A robot joint's round housing is open at the rear. This part closes it over the drive electronics.

Heights run rearward along the joint axis from the centreline of the housing's side port.
- The housing's edge is a plane tilted 8.5°, at height 53 mm on the axis and 62 mm on the port side. Its outside radius is 60.7 mm there and 61.9 mm opposite.
- A foam seal on that edge, 3 mm thick, is to be squeezed to 2 mm.
- A flat plate of 56.7 mm radius, top at 72.6 mm, locates the part. Cable ties stand 1 mm above it.
- Three M3 threads lie under the plate at 51 mm radius, at 0° (port), 120° and 240°. The sealing screws' heads, 5.5 mm across and 3 mm high, may not stand proud.
- Dust, splashes and knocks from people; it comes off for service.
- 900 a year.

Knocks and 900 pieces a year point to injection-moulded polycarbonate, with a 2.5 mm wall.

The rim runs parallel to the housing's edge and 2 mm off it, which squeezes the foam by a third. From the rim the side narrows to 60 mm radius, continuing the housing's curve. That gives about 3 to 5° of draft, so the piece leaves the mould along the joint axis. An 8 mm radius rounds the outer edge.

Three bosses reach down from the floor to the locating plate at 72.6 mm. The screws clamp through them onto solid metal, so they neither bend the floor nor crush the foam further. Each head sits 0.3 mm below the 78 mm top, on 2.1 mm of plastic. Bosses and holes are tapered for release. The inside floor is at 74.7 mm or higher, clear of the ties. The middle of the top is sunk by 0.8 mm.

CAD program (CadQuery, mm):

```python
"""Large cap."""

import math
import cadquery as cq

SHOULDER_OFFSET = 144.15  # J1 to the middle of the upper arm

r, belly, top, edge, seam, slant, cap_wall, panel = 60, 63, 78, 8, 53, 8.5, 2.5, 46  # drum and cap
out, ring, band = SHOULDER_OFFSET - 64, 5.5, 11.5  # coupling: face, bright ring, and a rubber band as wide as a countersink needs
stack = (-15, 5)  # motor
bearing = ("6806", 30, 42, 7)
star_face = 33.5  # brake
pillar_circle, pillar_m, pillars = 51, 3, ((5, 8), (24, 5))  # rear stack

RUN = 0.3  # gap between a flange and its housing
GASKET_GAP = 2
PANEL_DEPTH = 0.8
BOARD, RETAINER = 1.6, 1  # thicknesses in the rear stack
STAR = 1.5
LINING, HUB_FLANGE, HUB_NOSE = 0.5, 1.7, 1.3
CODE_RING = 2  # output code ring: height of its track
PILLAR_ANGLES = (0, 120, 240)

end = out - ring - band - RUN  # housing's front face
hub_flange = star_face + STAR + LINING
hub_end = hub_flange + HUB_FLANGE + HUB_NOSE
code_face = hub_end + CODE_RING
deck = code_face + 0.5  # top of the support plate
board = deck + pillars[0][0]
retainer = board + BOARD + pillars[1][0]
CLEARANCE = {2: 2.4, 2.5: 2.9, 3: 3.4, 4: 4.5, 8: 9}
HEAD = {2: 3.8, 2.5: 4.5, 3: 5.5, 4: 7, 8: 13}  # ISO 4762


def cap_body(inset=0):
    """A cap's outside, or with inset its inside, run on past the seam; z points away from the housing."""
    face, corner = top - inset, edge - inset
    bend = corner * math.sqrt(0.5)
    return (
        cq.Workplane("XZ")
        .moveTo(r - inset, -end)
        .threePointArc((belly - inset, (top - edge - end) / 2), (r - inset, top - edge))
        .threePointArc((r - edge + bend, top - edge + bend), (r - edge, face))
        .lineTo(panel + 2 * PANEL_DEPTH, face)
        .lineTo(panel, face - PANEL_DEPTH)
        .lineTo(0, face - PANEL_DEPTH)
        .lineTo(0, -end)
        .close()
        .revolve(360, (0, 0, 0), (0, 1, 0))
    )


def turned(points):
    """A turned piece, from the corners (r, z) of its half section."""
    return cq.Workplane("XZ").polyline(points).close().revolve(360, (0, 0, 0), (0, 1, 0))


def cap_rim(gap=GASKET_GAP):
    """The slanted face of the cap's rim, looking into the cap."""
    s, c = math.sin(math.radians(slant)), math.cos(math.radians(slant))
    return cq.Plane(origin=(-gap * s, 0, seam + gap * c), xDir=(c, 0, s), normal=(-s, 0, c))


seat = retainer + RETAINER

# A screw boss, from the retaining plate up into the cap's floor.
boss_r = HEAD[pillar_m] / 2 + 2
cap_boss = turned([(0, seat), (boss_r, seat), (boss_r + 0.15, top), (0, top)])

cap_screw_seat = top - pillar_m - 0.3
hole_r, head = CLEARANCE[pillar_m] / 2, HEAD[pillar_m] / 2 + 0.25
cap_hole = turned([
    (0, seat),
    (hole_r, seat),
    (hole_r + 0.05, cap_screw_seat),
    (head, cap_screw_seat),
    (head + 0.1, top + 0.5),
    (0, top + 0.5),
])

# The inside of a cap, round its screw bosses.
cap_room = cap_body(cap_wall)
for angle in PILLAR_ANGLES:
    cap_room = cap_room.cut(
        cap_boss.translate((pillar_circle, 0, 0)).rotate((0, 0, 0), (0, 0, 1), angle)
    )

result = (
    cap_body()
    .cut(cap_room)
    .intersect(cq.Workplane(cap_rim()).rect(4 * r, 4 * r).extrude(2 * top))
)
for angle in PILLAR_ANGLES:
    result = result.cut(
        cap_hole.translate((pillar_circle, 0, 0)).rotate((0, 0, 0), (0, 0, 1), angle)
    )
```
